Design the oval panel that frames three keys and a display lens on a hair straightener's handle. Live mains parts lie behind it. Dimensions in mm; x from the panel's centre toward the plates, z outward from the floor of its seat.

- Seat: an oval recess 90.5 x 15.1, made of two long arcs and ends of radius 4.25, floor 1.2 thick. Beneath the floor, 3.6 is free to the board, except at keys and display.
- The handle's crown is at z 2.2; the panel continues its curve.
- Keys: 7.6 x 6.8, corner radius 1.2, at x -30.8, -20 and -9.2, tops at z 1.7. Each has a flange 9.2 x 8.4 that must be stopped at z 0. A fingertip has to reach them.
- Lens: at x 8.5, 17.1 long and 10.2 wide at its foot, long sides leaning in by 12°, 1.8 high. It must not come out.
- If the adhesive lets go, the panel must still stay on.
- Flame-retardant; 50,000 a year.

The adhesive may not be the only thing between a finger and the mains, so the panel needs a second hold. I mould it in flame-retardant PC with three 1.6 mm studs on its back, at x -40.5, 21.5 and 39, clear of keys and display. They pass through the floor and are heat-staked to 3.2 mm heads, 0.6 mm high.

The outline is 90.1 x 14.7 mm, which leaves 0.2 mm all round. The back is flat and the front follows the handle, so the panel is 2.2 mm thick at the crown and about 0.9 mm at its long edges.

Key holes are 0.2 mm larger than the keys on every side, and smaller than the flanges, which stop under them. A 45° bevel round each hole lets a fingertip down to keys that lie below the crown. The lens opening narrows outward by the same 12° as the lens, so the panel traps it.

The part in FreeCAD (millimetres):

```python
"""Panel. Its studs are heat-staked inside the handle, so that it stays over the live board if the bond lets go.

x counts from the handle's pivot and z from the plane where the hot plates meet; the brief's datum lies at x 65, z 12.8.
The studs are drawn as staked. They are moulded straight and 3.6 long, of which 2.4 goes into the head.
"""

import math

import FreeCAD as App
import Part
from FreeCAD import Vector

DRAFT, PLAY = 0.7, 0.2
RIM, BACK = 3.5, 15
SEAM = 125.5
HIGH, FULL = BACK - RIM, 0.8
GRIP = [(12, 13.9, HIGH, FULL), (40, 13.6, HIGH, FULL), (70, 13.4, HIGH, FULL), (100, 13.6, HIGH, FULL), (SEAM + 1, 13.8, HIGH, FULL)]
CONTROL_ROWS = [(-30, 10.5, 11.2, 0.62), (-19, 12.5, 11.4, 0.72), (-4, 13.7, HIGH, FULL), *GRIP]
PANEL_X, PANEL_L, PANEL_HALF, PANEL_END_R = 65, 90, 7.3, 4
PANEL_Z, PLINTH_Z = 12.8, 11.6
STUDS, STUD_D, STUD_HEAD = [(x, 0) for x in (24.5, 86.5, 104)], 1.6, (3.2, 0.6)
KEY = (7.6, 6.8)
KEY_R = 1.2
KEY_PITCH = 10.8
KEYS_X = [45 + k * KEY_PITCH for k in (-1, 0, 1)]
DISPLAY_X = 73.5
WINDOW = (17, 9.4)
LENS_PLAY = 0.3


def rounded(x, y, z, length, width, radius):
    """A rectangle with round corners, centred on the point."""
    a, b = length / 2 - radius, width / 2 - radius
    corners = [(a, b), (-a, b), (-a, -b), (a, -b)]
    arcs = [
        Part.makeCircle(radius, Vector(x + i, y + j, z), Vector(0, 0, 1), 90 * k, 90 * k + 90)
        for k, (i, j) in enumerate(corners)
    ]
    edges = []
    for k, arc in enumerate(arcs):
        following = arcs[(k + 1) % 4]
        edges += [arc, Part.makeLine(arc.Vertexes[-1].Point, following.Vertexes[0].Point)]
    return Part.Wire(edges)


def blocks(points, length, width, z0, z1, taper=DRAFT, radius=1):
    """Rounded blocks from z0, narrowing by the taper toward z1."""
    inset = abs(z1 - z0) * math.tan(math.radians(taper))
    return [
        Part.makeLoft(
            [
                rounded(x, y, z0, length, width, radius),
                rounded(x, y, z1, length - 2 * inset, width - 2 * inset, radius - inset),
            ],
            True,
            True,
        )
        for x, y in points
    ]


def posts(points, d, z0, z1, taper=DRAFT):
    """Round posts from z0, narrowing by the taper toward z1."""
    height = abs(z1 - z0)
    tip = d / 2 - height * math.tan(math.radians(taper))
    return [Part.makeCone(d / 2, tip, height, Vector(x, y, z0), Vector(0, 0, z1 - z0)) for x, y in points]


def section(x, half, high, full):
    """The D-shaped outline across an arm."""
    shoulder = 0.3 + 0.68 * full
    side = [(half, 0), (half - 0.025 * high, shoulder * high), (full * half, (1.6 - shoulder / 2) * high)]
    poles = [Vector(x, y, RIM + z) for y, z in side] + [Vector(x, -y, RIM + z) for y, z in side[::-1]]
    curve = Part.BezierCurve()
    curve.setPoles(poles)
    return Part.Wire([curve.toShape(), Part.makeLine(poles[-1], poles[0])])


def skin(rows):
    """The smooth body through the rows, lofted at even steps."""
    guides = []
    for k in (1, 2, 3):
        curve = Part.BSplineCurve()
        curve.interpolate([Vector(row[0], row[k], 0) for row in rows])
        guides.append(curve.discretize(24))
    sections = [section(half.x, half.y, high.y, full.y) for half, high, full in zip(*guides)]
    return Part.makeLoft(sections, True, False, False, 8)


def oval(grow, z):
    """The panel's outline: two long arcs and two round ends."""
    reach, step = PANEL_L / 2 - PANEL_END_R, PANEL_HALF - PANEL_END_R
    big = (reach**2 + step**2) / (2 * step)
    x, y = reach * (1 + (PANEL_END_R + grow) / big), (PANEL_END_R + grow) * (1 - step / big)
    end, side = PANEL_L / 2 + grow, PANEL_HALF + grow
    points = [(-x, y), (0, side), (x, y), (end, 0), (x, -y), (0, -side), (-x, -y), (-end, 0), (-x, y)]
    points = [Vector(PANEL_X + i, j, z) for i, j in points]
    return Part.Wire([Part.Arc(*points[k:k + 3]).toShape() for k in (0, 2, 4, 6)])


def window(play, top):
    """The display's window; it narrows outward, so that the panel traps the lens."""
    return blocks([(DISPLAY_X, 0)], WINDOW[0] + 0.8 + play, WINDOW[1] + 0.8 + play, PANEL_Z, top, taper=12, radius=1.4)


head, high = STUD_HEAD
keys = [(x, 0) for x in KEYS_X]
narrowing = (BACK + 1 - PANEL_Z) * math.tan(math.radians(DRAFT))
blank = Part.makeLoft([oval(0.05, PANEL_Z), oval(0.05 - narrowing, BACK + 1)], True, True)

result = blank.common(skin(CONTROL_ROWS))
result = result.fuse(posts(STUDS, STUD_D, PANEL_Z, PLINTH_Z))
result = result.fuse(posts(STUDS, head, PLINTH_Z, PLINTH_Z - high, taper=10))
result = result.cut(blocks(keys, KEY[0] + 2 * PLAY, KEY[1] + 2 * PLAY, BACK + 0.1, PANEL_Z, taper=0, radius=KEY_R + PLAY))
result = result.cut(blocks(keys, KEY[0] + 2.6, KEY[1] + 2.6, BACK + 0.2, BACK - 1, taper=45, radius=KEY_R + 1.3))
result = result.cut(window(LENS_PLAY, BACK + 0.1))
Part.show(result)
```
